Liquid leaves a rover's small tank near its floor and has to reach a pump tube that hangs straight down in front. Design the link between them.

Datum: the point where the vertical line of the pump tube meets the horizontal line of the outlet, 9 mm above the deck. The tank's 5 mm acrylic wall runs from 7.5 to 12.5 mm behind it, with a 2.6 mm drilled hole, sealed with epoxy. Inside, a stub of silicone hose lies from 32.5 to 38.5 mm and carries a strainer. The pump tube is silicone too and ends 13 mm above the datum. Both have a 2 mm bore. A pump cup stands 6 mm in front of the datum.

Flow is 65 ml/min of water or dilute pesticide. The pump tube is pulled off and replaced as it wears. Ten a year.

The pump tube will be pulled off repeatedly, so the link must be stiff and smooth. I bend it from brass tube, 2.5 mm outside with a 0.4 mm wall. It stretches the 2 mm silicone bores by a quarter, which grips without a clamp, and passes the 2.6 mm hole.

The bore is 1.7 mm. At 65 ml/min the liquid runs at 0.48 m/s and loses about 0.3 kPa, which is little for a pump.

The horizontal leg is 38.5 mm long and ends flush with the hose stub. The upright leg is 21 mm, so 8 mm of it sits inside the pump tube. One bend of 6 mm radius joins them. It ends 1.5 mm before the tank wall, so only straight pipe lies in the epoxy.

Both ends are deburred, or they would cut the silicone.

CAD program (build123d, mm):

```python
"""Outlet pipe. Origin: the corner of its two legs."""

from build123d import *

PIPE_D = 2.5
PIPE_WALL = 0.4
PIPE_BEND = 6
PIPE_REACH, PIPE_RISE = 38.5, 21  # from its corner into the strainer, and up into the pump's tube

with BuildPart() as pipe:
    with BuildLine() as way:
        FilletPolyline((PIPE_REACH, 0, 0), (0, 0, 0), (0, 0, PIPE_RISE), radius=PIPE_BEND)
    with BuildSketch(Plane.YZ.offset(PIPE_REACH)):
        Circle(PIPE_D / 2)
        Circle(PIPE_D / 2 - PIPE_WALL, mode=Mode.SUBTRACT)
    sweep(path=way.wire())

result = pipe.part
```
